- Passes a finger's push to two switches, one above and one below a charging port in the side of a small speaker.
- Datum: the wall's inner face, midway between the buttons; depths run inward.
- Wall: 1 mm thick, with two holes of 4.65 mm, 19.5 mm apart.
- Switches: plunger tips 1.58 mm deep, 0.57 mm behind the line of the holes. Each needs 1.6 N and closes after 0.2 mm. Their place scatters, so leave about a quarter of a millimetre free.
- Port shell, between the holes: 7.5 mm along their line and 2.5 across. It must stay clear.
- A rib of the front cover, 3 mm wide, comes in last. Its face lies 1.18 mm deep, 2.35 mm in front of the holes' line, at mid-length; the drafted wall is 1.22 away there.
- The buttons must return by themselves, not rattle, and not fall out.
- 100,000 a year.

Two loose buttons would need two springs and careful fitting. One ABS moulding with both caps on a springy bar does the same job and goes in as one piece.

The caps are 4.3 mm across and stand about 0.9 mm proud of the wall. Flanges of 5.6 mm behind them are wider than the holes, so they can't fall out.

The bar is 1.3 mm wide and 0.95 thick, and runs 2.35 mm in front of the caps' line, where it passes the port's shell by 0.45 mm. Its middle has a 0.1 mm pad toward the wall and a 0.15 mm heel toward the rib. With the bar they measure 1.2 mm in a gap of 1.22, so its middle is held there without a screw.

Each half bends as a spring 8.75 mm long. To close a switch it moves 0.25 mm of gap and 0.2 of travel, which takes about 0.4 N in bending and strains the ABS by 0.8 %. Small nibs behind the caps, shifted 0.57 mm, meet the plungers.

The part in OpenSCAD (millimetres):

```openscad
// Button bar.
// The bar's front lies on z = 0, which is 0.08 mm deeper than the wall's inner face; +z points out through the wall and -y to the front.
// The caps point to +z, the nibs behind them meet the switches, and the bar's middle has a pad for the wall and a heel for the front cover's rib.

$fn = 96;
eps = 0.01;

DRAFT = 1;
HEAD_D = 40.5;
FACE_Y = -HEAD_D / 2;
STRIP_Y = FACE_Y + 7;
BUTTON_D = 4.3;
BUTTON_PITCH = 19.5;
BUTTON_L = 2;
BUTTON_FILLET = 0.4;
BUTTON_FLANGE_D = 5.6;
BUTTON_FLANGE_T = 0.95;
// both buttons are moulded on one springy bar that passes the port
BAR_Y = -2.35;
BAR_W = 1.3;
BAR_ROOT = 1;
BAR_PAD = 0.1;
NIB_D = 1.2;
NIB_H = 0.3;
BAR_HEEL = 0.15;
USB_H = 2.5;
BOARD_TOP = STRIP_Y + USB_H / 2;
SWITCH_H = 1.35;

module at_buttons() {
    for (x = [-BUTTON_PITCH / 2, BUTTON_PITCH / 2])
        translate([x, 0]) children();
}

// drafted cap with a rounded top edge
module cap() {
    r = BUTTON_FILLET;
    steps = 24;
    arc_z = BUTTON_L - r;
    arc_x = BUTTON_D / 2 - arc_z * tan(DRAFT) - r / cos(DRAFT);
    rotate_extrude()
        polygon(concat(
            [[0, -eps], [BUTTON_D / 2, -eps], [BUTTON_D / 2, 0]],
            [for (i = [0:steps])
                let (a = DRAFT + (90 - DRAFT) * i / steps)
                [arc_x + r * cos(a), arc_z + r * sin(a)]],
            [[0, BUTTON_L]]
        ));
}

module button_bar() {
    at_buttons() cap();

    // flanges and the bar between them
    translate([0, 0, -BUTTON_FLANGE_T])
        linear_extrude(BUTTON_FLANGE_T) {
            at_buttons() circle(d = BUTTON_FLANGE_D);
            translate([0, BAR_Y])
                hull() at_buttons() circle(d = BAR_W);
        }

    // nibs
    translate([0, BOARD_TOP - SWITCH_H / 2 - STRIP_Y, -BUTTON_FLANGE_T - NIB_H])
        at_buttons() cylinder(d = NIB_D, h = NIB_H + eps);

    // pad and heel
    translate([0, BAR_Y, -BUTTON_FLANGE_T - BAR_HEEL])
        linear_extrude(BUTTON_FLANGE_T + BAR_HEEL + BAR_PAD)
            square([2 * BAR_ROOT - 0.1, BAR_W], center = true);
}

button_bar();
```
